This housing joins a robot shoulder's output bearings to its strain wave gear and hangs the drive on an upright bracket.

Datum: the bracket's face; plus is toward the motor.
- Bracket: 16 mm thick, bore 44 mm, four M5 threads on a 70 mm circle at 45°.
- Two 25 × 37 × 7 bearings with a 12 mm spacer between them, from −17 to +9; a ring threaded M38 × 0.75 clamps them, its thread from +10 to +14.
- Shaft seal 28 × 35 × 4, from −21 to −17.
- Fixed gear ring: 50 mm outside, 6 mm wide, front face at +33, six screws M3 on a 44 mm circle. A 2.7 mm deep skirt on the motor side covers its rear part.
- The gear's flexing cup needs 38.2 mm of room from +14.5 to +33.
- Torque 18 N m at peak, about 35 in a crash; about 560 N on the front bearing at peak.
- Grease inside must stay in.
- 36 a year.

Bearings and gear ring must share one axis, so I turn the part from 6061 and cut every bore and the thread in the second chucking. Aluminium also helps assembly: the bearing seat is 36.99 mm, and a warmed housing lets the outer rings drop in.

A 43.97 mm nose, 22 mm long, centres the housing in the bracket and holds the seal and the front bearing. It leaves 3.5 mm of wall around the outer ring. A 1 mm lip at the tip keeps the seal from passing through. Behind the seat, a relief 38.4 mm across lets the threading tool run out.

The gear ring sits 3 mm deep. With the 2.7 mm skirt that leaves 0.3 mm open, so the screws clamp the ring and not the two housings. The six M3 threads are 7.5 mm deep.

The flange is 80 mm round, milled to 60 mm square: only its corners are needed for the M5 screws, whose heads clear the 56 mm body.

CAD program (CadQuery, mm):

```python
"""Gear housing."""

import math
import cadquery as cq

PITCH = {3: 0.5, 4: 0.7, 5: 0.8, 6: 1, 8: 1.25}
TAP_DRILL = {3: 2.5, 4: 3.3, 5: 4.2, 6: 5, 8: 6.8}
CLEAR = {3: 3.4, 4: 4.5, 5: 5.5, 6: 6.6}
LEAD = 0.5
PILOT_PLAY = 0.03
BEARING_TIGHT = 0.01
MOUNT_AT = 24
MOUNT_T = 16
HOUSING_AT = MOUNT_AT + MOUNT_T
HOUSING_D, HOUSING_L, HOUSING_FLANGE, HOUSING_FLANGE_D, HOUSING_FLANGE_T, HOUSING_PCD = 56, 36, 60, 80, 8, 70
NOSE_D, NOSE_L, NOSE_BORE, CUP_ROOM = 44, 22, 31, 38.2
MAIN_BEARING = (25, 37, 7)
SEAL = (28, 35, 4)
SPACER_L = 12
BEARING_AT = 23
RING_D = 38
RING_CORE = 37.2
RING_L = 5
RING_NOSE = 1
RING_RELIEF_D = 38.4
RING_RELIEF_W = 1.5
RING_AT = BEARING_AT + 2 * MAIN_BEARING[2] + SPACER_L
BOSS_AT = RING_AT + RING_L + 0.5
GEAR_D = 50
GEAR_PCD = 44
GEAR_SCREWS = 6
GEAR_THREAD = 7.5
CUP_L = 18.5
GEAR_AT = BOSS_AT + CUP_L


def turned(points):
    """A turned piece, from its half section as (diameter, z)."""
    half = cq.Workplane("XZ").polyline([(d / 2, z) for d, z in points]).close()
    return half.revolve(360, (0, 0, 0), (0, 1, 0))


def drill_depth(thread, depth):
    return depth + 2 * PITCH[thread]


def tapped(thread, depth, angle=140):
    """A blind tapped hole down from the origin, with the drill's point."""
    d, deep = TAP_DRILL[thread], drill_depth(thread, depth)
    point = d / 2 / math.tan(math.radians(angle / 2))
    return turned([(0, 0), (thread, 0), (thread, -depth), (d, -depth), (d, -deep), (0, -deep - point)])


RING_THREAD = (RING_AT + RING_NOSE - HOUSING_AT, BOSS_AT - HOUSING_AT)
RING_RELIEF_AT = RING_THREAD[0] - RING_RELIEF_W


def housing_profiles():
    """Nose, body and bore, from the face that seats on the bracket."""
    nose, bearing, gear, seat = NOSE_D - PILOT_PLAY, BEARING_AT - HOUSING_AT, GEAR_AT - HOUSING_AT, MAIN_BEARING[1] - BEARING_TIGHT
    return ([(nose - 2 * LEAD, -NOSE_L), (nose, LEAD - NOSE_L), (nose, 0), (HOUSING_FLANGE_D, 0)],
            [(HOUSING_FLANGE_D, HOUSING_FLANGE_T), (HOUSING_D, HOUSING_FLANGE_T), (HOUSING_D, HOUSING_L - LEAD), (HOUSING_D - 2 * LEAD, HOUSING_L)],
            [(GEAR_D + 2 * LEAD, HOUSING_L), (GEAR_D, HOUSING_L - LEAD), (GEAR_D, gear), (CUP_ROOM, gear), (CUP_ROOM, RING_THREAD[1]), (RING_CORE, RING_THREAD[1] - LEAD),
             (RING_CORE, RING_RELIEF_AT), (seat, RING_RELIEF_AT - LEAD), (seat, bearing),
             (SEAL[1] + LEAD, bearing), (SEAL[1], bearing - LEAD), (SEAL[1], bearing - SEAL[2]), (NOSE_BORE, bearing - SEAL[2]), (NOSE_BORE, -NOSE_L)])


housing = turned(sum(housing_profiles(), []))
housing = housing.intersect(cq.Workplane("XY").box(HOUSING_FLANGE, HOUSING_FLANGE, 2 * HOUSING_L))

relief = cq.Workplane("XY", origin=(0, 0, RING_RELIEF_AT))
housing = housing.cut(relief.circle(RING_D / 2).extrude(RING_THREAD[1] - RING_RELIEF_AT))  # thread M38 x 0.75
housing = housing.cut(relief.circle(RING_RELIEF_D / 2).extrude(RING_RELIEF_W))

flange_holes = (
    cq.Workplane("XY")
    .polarArray(HOUSING_PCD / 2, 45, 360, 4)
    .circle(CLEAR[5] / 2)
    .extrude(HOUSING_FLANGE_T)
)
housing = housing.cut(flange_holes)

gear_hole = tapped(3, GEAR_THREAD).translate((0, 0, GEAR_AT - HOUSING_AT)).val()
gear_holes = (
    cq.Workplane("XY")
    .polarArray(GEAR_PCD / 2, 0, 360, GEAR_SCREWS)
    .eachpoint(lambda loc: gear_hole.moved(loc))
)
housing = housing.cut(gear_holes)

result = housing
```
